- Three units of a machine bench are slid in under its top rails: a cabinet, a panel and a rear post. Each is 4 mm lower than its opening. This part fills that gap at a screw, so that tightening doesn't bend the unit upward.
- Two are needed at each unit, 1,200 a year in all.
- Above is the flat underside of a 60 mm tube. Below is the cabinet's 2 mm roof, the panel's 26 mm flange, or a lug of 30 x 25 mm on the post.
- The screws stand upright: M8 at cabinet and post, M5 at the panel. They lie 20 to 43 mm in from the edge of the bench.
- It must go in and come out from that edge with the screw loosely in place.
- Load: clamping by an M8 screw, about 16 kN.
- Indoor workshop. The bench is already painted when this part goes in.

The gap is nominally 4 mm at all three units, so one outline serves them all. It is cut by laser from 4 mm S235 plate and from 2, 1 and 0.5 mm DC01 sheet, and zinc plated, because it goes in after the bench has been painted.

- **Open slot, 9 mm wide.** It runs from the middle to one edge, so the shim slides past a screw that is already started. A closed hole would mean taking the screw out. The width clears M8 by 0.5 mm a side, and the M5 screws simply have more play.
- **24 x 24 mm.** The whole shim lies on the post's 30 x 25 mm lug. About 430 mm² remains beside the slot, so 16 kN presses it with 16,000 / 430 = 37 MPa, far below the yield of either steel.
- **Corners** are rounded by 2 mm, which makes it easier to push in by hand.
- **Four thicknesses: 4, 2, 1 and 0.5 mm.** The opening is 635 mm high in a welded bench and can easily be 1 mm off, so the real gap is about 3 to 5 mm. With a 4 mm shim alone, it won't go in below 4 mm; above, the screw still bends the unit upward, by up to 1 mm. So each screw gets the thickest stack that slides in: 2 + 1 for a gap of 3 mm, 4 + 1 for 5 mm. One of each thickness makes every step of 0.5 mm between, so less than 0.5 mm stays open. That takes at most 1,200 of each a year, and what is left over serves the next bench. The program draws the 4 mm shim, and the others when its `thickness` is set to theirs.

The part in OpenSCAD (millimetres):

```openscad
// Packing shim. Slotted, so that it slides in past its screw.

$fn = 96;
eps = 0.01;

PACKING = 4;  // what stands between a sill and a top rail is so much lower, and is packed to suit at its screws
thickness = PACKING;  // the same outline is also cut in 2, 1 and 0.5, to pack each screw's real gap
PACKING_SIZE = 24;
corner_r = 2;
slot = 9;  // clearance of an M8 screw


module rounded(size, radius) {
    offset(r = radius)
        square(size - 2 * radius, center = true);
}


module shim() {
    translate([0, 0, -thickness])
        linear_extrude(thickness)
            difference() {
                rounded(PACKING_SIZE, corner_r);
                circle(d = slot);
                translate([-slot / 2, 0])
                    square([slot, PACKING_SIZE / 2 + eps]);
            }
}


shim();
```
